A robot's shoulder motor lies level and needs a roof against falling tools and weld spatter, without losing its cooling air. The motor is 180 mm square and 270 mm long overall; the last 30 mm are its encoder. Its top face has two M8 holes, 14 mm deep, on the centre line at 40 and 150 mm from its mounting face, and spacers 15 mm high and 16 mm across stand on them. The casting that carries the motor begins at the mounting face and must not be touched. 300 are needed a year.

The guard has to cover the top, shed what falls on it and leave air round the motor. I fold a channel from 4 mm S235, cut by laser, with two square bends. It is 216 mm wide outside, so 14 mm stays free on each side of the motor, and the spacers keep 15 mm free above it. The side flanges are about 31 mm deep. They reach 12 mm below the motor's top, so spatter from the side can't easily fly in under the roof, and they stiffen the sheet lengthwise. The roof is flat and lies level, so it stops what falls but doesn't shed it: tools and spatter lie there until someone clears them off, with the robot stopped, or until the robot throws them off as it turns. So the guard must also get a ridged cap: 2 mm steel sheet as long as the roof, folded along the middle to fall 30° to each side, its edges turned down over the side flanges and screwed to them. Its ridge stands about 62 mm above the roof (108 x tan 30°). It goes on after the guard's own screws, and leaves the air space under the roof as it is.

It starts 8 mm from the mounting face, clear of the casting, and ends at 280 mm, 10 mm past the motor's end. A roof that ended at 250 mm would leave the last 20 mm of the motor open, and a falling tool could still strike the encoder there. Two 9 mm holes on the centre line take the M8 screws. Both ends stay open, so warm air can leave.

The model, in CadQuery, which doesn't have the ridged cap yet:

```python
"""Motor guard. Over the shoulder's motor, with z pointing down and y away from the motor's face."""

from math import pi
import cadquery as cq

CLEAR = {3: 3.4, 4: 4.5, 5: 5.5, 6: 6.6, 8: 9, 10: 11, 12: 13.5, 16: 17.5, 20: 22}


def neutral_layer(thickness, radius):
    return 0.38 if radius <= thickness else 0.43


def setback(thickness, radius=None):
    """How far the outer face of a square bend's flange lies beyond the bend line."""
    radius = radius or thickness
    return radius + thickness - pi / 4 * (radius + neutral_layer(thickness, radius) * thickness)


PANEL_T = 4
GUARD_SCREWS = (40, 150)

t, half = PANEL_T, 108
inner = t  # inside bend radius
outer = inner + t
height = 27 + setback(t)

# folded section, drawn along the length of the guard
part = (
    cq.Workplane("XZ", origin=(0, 8, 0))
    .moveTo(-half, height)
    .vLineTo(outer)
    .tangentArcPoint((outer, -outer))
    .hLineTo(half - outer)
    .tangentArcPoint((outer, outer))
    .vLineTo(height)
    .hLine(-t)
    .vLineTo(outer)
    .tangentArcPoint((-inner, -inner))
    .hLineTo(-half + outer)
    .tangentArcPoint((-inner, inner))
    .vLineTo(height)
    .close()
    .extrude(-(280 - 8))
)

# rounded flange corners
part = part.faces(">Z").edges("|X").fillet(4)

# screw holes
part = (
    part.copyWorkplane(cq.Workplane("XY", origin=(0, 0, t)))
    .pushPoints([(0, y) for y in GUARD_SCREWS])
    .hole(CLEAR[8])
)

result = part
```
